On top of a robot's mast, this part carries the camera's tilt hinge. Positions are from the mast axis: x to the robot's left, y forward.

- Below: a mast flange 22 mm across, with four M3 holes on a 16 mm circle, on the x and y axes.
- Above: the hinge shaft's flat tail, 7 mm wide, from x −22 to −7, centred at y 15.5. M3 screws at x −18.8 and −11.5.
- Hinge axis at y 15.5, 1 mm above this part. Washers, nut and a swinging ear of 3.5 mm radius turn about it between x −7 and 4. The camera's leaf hangs there too, out to x 5.2.
- Two teeth on the ear reach 4.6 mm behind the axis. They must land on this part's top and underside as tilt stops.
- A 3 mm camera lead passes near (−8.5, −12.8) in a split grommet, made for a 5.5 mm hole in 1.5 mm sheet. The lead has its plugs on already.
- Load: 25 N downward at the hinge axis, at x 9.5.
- 2,500 a year, indoors.

Everything here bolts to a flat face, and the grommet fixes the thickness at 1.5 mm, so this is a laser-cut sheet, painted black.

The front edge is notched from x −7 to 9.5, back to 3.7 mm behind the hinge axis. That clears the turning ear by 0.3 mm, as the plate's top edge lies 1 mm below the axis, while the teeth overlap the edge by 0.9 mm and stop on it. Between the notch and the nearest flange hole 2.2 mm of metal remains.

The load twists the wing under the tail, 15 mm wide, about the tail's middle: 25 × 24 = 600 N mm, or about 57 MPa of shear. Softer aluminium would bear that. I take 7075-T6 so that the stop edge resists dents, and accept its price.

A lobe at the back covers the flange and surrounds the grommet hole. A 3.3 mm slot opens the hole to the edge, so the lead slips in sideways past its plugs.

The model, in CadQuery:

```python
"""Camera plate. The mast axis stands at (0, -115), +x is left, -y is forward, and the underside is z = 0."""

from math import cos, radians, sin
import cadquery as cq

M3_CLEAR = 3.2


def polar(radius, angle, centre=(0, 0)):
    return centre[0] + radius * cos(radians(angle)), centre[1] + radius * sin(radians(angle))


MAST_Y = -115
FLANGE_PCD = 16
FLANGE_HOLE_ANGLES = (45, 135, 225, 315)
HEAD_TURN = -45
HEAD_BOLTS = [polar(FLANGE_PCD / 2, angle + HEAD_TURN, (0, MAST_Y)) for angle in FLANGE_HOLE_ANGLES]
PLATE_T = 1.5
PLATE_HALF = 22
PLATE_FRONT = -134
PLATE_BACK = -111
PLATE_LOBE = [(12, PLATE_BACK), (-2, -97), (-13.5, -97), (-13.5, PLATE_BACK)]  # over the flange and round the grommet
LEAD_AT = (-8.5, -102.2)
LEAD_SLOT_W = 3.3
TAIL_W = 7
COLLAR_X = -7
HINGE_Y = PLATE_FRONT + TAIL_W / 2
TAIL_BOLTS = [(-18.8, HINGE_Y), (-11.5, HINGE_Y)]
PLATE_NOTCH_X, PLATE_NOTCH_BACK = 9.5, HINGE_Y + 3.7
GROMMET_D = 5.5

plate = (
    cq.Workplane("XY")
    .polyline([
        (-PLATE_HALF, PLATE_FRONT), (COLLAR_X, PLATE_FRONT), (COLLAR_X, PLATE_NOTCH_BACK),
        (PLATE_NOTCH_X, PLATE_NOTCH_BACK), (PLATE_NOTCH_X, PLATE_FRONT),
        (PLATE_HALF, PLATE_FRONT), (PLATE_HALF, PLATE_BACK), *PLATE_LOBE, (-PLATE_HALF, PLATE_BACK),
    ])
    .close()
    .extrude(PLATE_T)
)
plate = (
    plate.edges("|Z")
    .filter(lambda e: min(abs(e.Center().y - PLATE_FRONT), abs(e.Center().y - PLATE_BACK)) < 0.01)
    .fillet(0.8)
)
plate = plate.edges("|Z").filter(lambda e: e.Center().y > PLATE_BACK + 5).fillet(5)

bolt_holes = cq.Workplane("XY").pushPoints(HEAD_BOLTS + TAIL_BOLTS).circle(M3_CLEAR / 2).extrude(PLATE_T)
grommet_hole = cq.Workplane("XY").center(*LEAD_AT).circle(GROMMET_D / 2).extrude(PLATE_T)
lead_slot = (
    cq.Workplane("XY", origin=(*LEAD_AT, 0))
    .transformed(rotate=(0, 0, 135))
    .box(2 * GROMMET_D, LEAD_SLOT_W, PLATE_T, centered=(False, True, False))
)

result = plate.cut(bolt_holes).cut(grommet_hole).cut(lead_slot)
```
